- Wheel body of a four-wheel-drive robotic mower, 32,000 a year. Datum: middle of the tread, on the axle; outboard is plus.
- Drive comes through a steel insert: hexagon 15 mm across flats, from 0 to +11, with a flange 20.4 mm across and 1.6 mm thick at 0. An 18 mm washer clamps its outer end.
- A soft tyre is moulded on afterwards: 160 mm outside, 26 mm wide, 7 to 8 mm deep.
- A fixed bearing housing reaches into the wheel from inboard: nose 34 mm across up to −2; flange and screw heads up to −10.6.
- Loads: 3.7 N m; 39 N down and 23 N sideways at the tread when two wheels carry the mower and skid round.
- Wet grass winds itself round anything that turns.

The bearing housing pokes into the wheel, so the middle is a hollow boss that fits over its nose with at least 1.2 mm to spare. That covers the gap where grass would wind in. From there a 4 mm disc runs inboard of the tread's middle and a deep dish leads back out to the rim.

I mould it in glass-filled polypropylene round the insert. At 3.7 N m the hexagon's faces press on the plastic with up to 3,700 / (2 × 3.46² × 9.2) = 17 MPa, which it can take. The insert stands 0.2 mm proud at the outer end, so the washer clamps steel and the plastic can't creep loose.

Twelve 2 mm ribs behind the rim stiffen it against side loads. The rim is 145 mm across, with a bead 1 mm high round its middle. The bead keys the tyre, and the mould parts and is gated there, where the tyre hides the marks.

The part in build123d (millimetres):

```python
"""Wheel. Moulded round its insert. z = 0 is the middle of the tread."""

import math
from build123d import *

wheel_x = 145
wheel_width = 26
lip_bore = 12
seat_x = 145
hub_x = 156
rim_r = 72.5
dish_r = 60
disc_x = 136.5
boss_r = 22
wheel_hub_r = 11
wheel_wall = 4
wheel_ribs = 12
insert_flats, insert_flange_d, insert_flange, insert_proud = 15, 20.4, 1.6, 0.2
UP = (Align.CENTER, Align.CENTER, Align.MIN)
CUT = Mode.SUBTRACT


def tan(angle):
    return math.tan(math.radians(angle))


def pin(d, z0, z1, draft=0.0, mode=Mode.ADD):
    """A round boss or hole, d across at z0, that widens by its draft toward z1."""
    far = d + 2 * abs(z1 - z0) * tan(draft)
    with Locations(Location((0, 0, min(z0, z1)), (0, 0, 90))):
        if draft:
            Cone(*((d / 2, far / 2) if z0 < z1 else (far / 2, d / 2)), abs(z1 - z0), align=UP, mode=mode)
        else:
            Cylinder(d / 2, abs(z1 - z0), align=UP, mode=mode)


def profile(points, rounds=()):
    """A half section (r, z) to revolve about z; rounds: (r, z, radius) of corners to round."""
    with BuildSketch(Plane.XZ) as section:
        Polygon(*points, align=None)
        for r, z, radius in rounds:
            fillet(section.vertices().sort_by_distance((r, z, 0))[0], radius)
    return section.sketch


def insert_plan():
    with BuildSketch() as hexagon:
        RegularPolygon(insert_flats / 2, 6, major_radius=False)
        fillet(hexagon.vertices(), 1.5)
    return hexagon.sketch


def insert_body():
    """The outside of a wheel's insert; z = 0 bears on the axle's shoulder."""
    with BuildPart() as body:
        extrude(insert_plan(), amount=hub_x - seat_x)
        pin(insert_flange_d, 0, insert_flange)
    return body.part


edge, w = wheel_width / 2 - 0.5, wheel_wall
disc, seat, end = disc_x - wheel_x, seat_x - wheel_x, hub_x - insert_proud - wheel_x
section = [
    (lip_bore / 2 - 2, seat), (boss_r - w, seat), (boss_r - w + 1, disc), (dish_r - 1.5, disc), (dish_r + w - 0.5, edge - w), (rim_r - w - 0.2, edge - w),
    (rim_r - w + 0.3, -edge), (rim_r - 0.3, -edge), (rim_r, -1.5), (rim_r + 1, -1), (rim_r + 1, 0), (rim_r + 1, 1), (rim_r, 1.5), (rim_r - 0.3, edge),
    (dish_r, edge), (dish_r - 4, disc + w), (boss_r + 0.6, disc + w), (boss_r, seat + w), (wheel_hub_r + 0.3, seat + w), (wheel_hub_r, end), (lip_bore / 2 - 2, end)]
with BuildPart() as wheel:
    revolve(profile(section, [(dish_r, edge, 3), (dish_r - 4, disc + w, 2), (boss_r, seat + w, 3), (boss_r + 0.6, disc + w, 1.5), (wheel_hub_r + 0.3, seat + w, 1.5),
                              (boss_r - w, seat, 1), (dish_r - 1.5, disc, 3), (dish_r + w - 0.5, edge - w, 1), (rim_r - w - 0.2, edge - w, 1)]), Axis.Z)
    with BuildSketch(Plane.XY.offset(edge - w + 0.5)):  # ribs behind the rim
        with PolarLocations((dish_r + rim_r - w) / 2 + 0.5, wheel_ribs):
            Rectangle(rim_r - dish_r, 2)
    ribs = extrude(amount=disc - edge + w - 0.5, taper=0.6, mode=Mode.PRIVATE)
    add(ribs & revolve(profile([(dish_r - 2.5, disc), (rim_r - 1, disc), (rim_r - 1, edge - 1), (dish_r + 2, edge - 1)]), Axis.Z, mode=Mode.PRIVATE))
    with Locations((0, 0, seat)):
        add(insert_body(), mode=CUT)

result = wheel.part
```
